After winding, each slot of a nine-slot stator holds two coils of different phases, fed by a 460 V drive. One part per slot must close it toward the rotor and keep the coils apart.
- Datum: stator axis, slot's middle line; the neighbouring teeth lie 20° to each side.
- Film lips line the tooth tips. Their faces toward the coils lie 14.95 from the axis, measured along each tooth, and they end 0.9 from the middle line.
- The coils start at 15.45, measured the same way, and leave a lane 1.8 wide between them. The lining on the slot's floor lies at 21.25.
- Slot lining 54.4 long; 67 is free from end to end.
- It slides in endways past finished coils without scraping the enamel, and epoxy is poured afterwards.
- Winding near 120 °C. Yearly need 90,000.

Two jobs, closing and parting, give a T. Its section never changes, so it is an extruded profile in glass-filled PBT, sawn to length, stiff enough to push past the coils.

The wings are 4.6 wide and 0.4 thick. They slope with the film lips and lap each one by 1.3, so no wire can work through to the rotor. At 0.5 thick they would fill the whole 0.5 between the lips at 14.95 and the coils at 15.45, with no play, and would scrape the enamel on the way in. At 0.4 they have 0.1 of play. The stem is 1.3 thick at its root and 1.0 at its tip. In a 1.8 lane this leaves at least 0.25 on each side, enough to miss the enamel and let resin in. It stops 0.1 short of the lining on the floor, so it can't jam there.

At 60.4 long it stands 3 mm out of the lining at each end, which carries the barrier on between the coils where they turn.

The model, in OpenSCAD:

```openscad
// Slot wedge. A drawn profile, pushed in after winding: its wings lap the liner's lips and shut the slot, and its stem stands between the two phases.

$fn = 96;

LAMINATION_T = 0.5;
LAMINATIONS = 104;
STACK_L = LAMINATION_T * LAMINATIONS;
TEETH = 9;
TOOTH_PITCH = 360 / TEETH;
SHOE_AT = 14.7;
SLOT_FLOOR = 21.5;
LINER_T = 0.25;
NEEDLE_LANE = 1.8;  // stays free between two coils for the 1.2 winding needle, then takes the wedge
WEDGE_W = 4.6;
WEDGE_T = 0.4;
WEDGE_ROOT = 1.3;
WEDGE_TIP = 1;
WEDGE_OVER = 3;
WEDGE_PLAY = 0.1;  // between wings and coils, so that the wedge slides in without scraping the enamel
COIL_FROM = SHOE_AT + LINER_T + WEDGE_T + WEDGE_PLAY;
CAP_T = 1.2;

function xy(p) = [p[0], p[1]];
function unit(v) = v / norm(v);

// The points of an arc of radius r that rounds corner p between its neighbours a and b.
function corner_arc(a, p, b, r) =
    let (
        u = unit(a - p),
        v = unit(b - p),
        angle = acos(u * v),
        centre = p + unit(u + v) * r / sin(angle / 2),
        start = p + u * r / tan(angle / 2) - centre,
        from = atan2(start[1], start[0]),
        turn = (v[0] * u[1] - v[1] * u[0] > 0 ? 1 : -1) * (180 - angle),
        steps = ceil($fn * abs(turn) / 360)
    )
    [for (i = [0:steps]) centre + r * [cos(from + turn * i / steps), sin(from + turn * i / steps)]];

// An outline through (x, y, corner radius) points.
module rounded_outline(corners) {
    n = len(corners);
    polygon([
        for (i = [0:n - 1])
            let (p = xy(corners[i]), r = corners[i][2])
            each r > 0
                ? corner_arc(xy(corners[(i + n - 1) % n]), p, xy(corners[(i + 1) % n]), r)
                : [p]
    ]);
}

HALF_COS = cos(TOOTH_PITCH / 2);
HALF_SIN = sin(TOOTH_PITCH / 2);

// The x in a slot of a point that lies this far along the tooth and y from the slot's middle.
function slot_x(along, y) = (along - y * HALF_SIN) / HALF_COS;

function both_sides(half) = concat(
    half,
    [for (i = [len(half) - 1:-1:0]) [half[i][0], -half[i][1], half[i][2]]]
);

LINER_L = STACK_L + 2 * CAP_T;
WEDGE_L = LINER_L + 2 * WEDGE_OVER;
WEDGE_UNDER = slot_x(SHOE_AT + LINER_T, NEEDLE_LANE / 2);

wing = WEDGE_W / 2;
root = WEDGE_ROOT / 2;
tip = WEDGE_TIP / 2;
half = [
    [WEDGE_UNDER, -NEEDLE_LANE / 2, 0],
    [slot_x(SHOE_AT + LINER_T, wing), -wing, 0],
    [slot_x(COIL_FROM - WEDGE_PLAY, wing), -wing, 0],
    [slot_x(COIL_FROM - WEDGE_PLAY, root), -root, 0.3],
    [SLOT_FLOOR - LINER_T - 0.1, -tip, 0.3]
];

module wedge() {
    linear_extrude(height = WEDGE_L)
        rounded_outline(both_sides(half));
}

wedge();
```
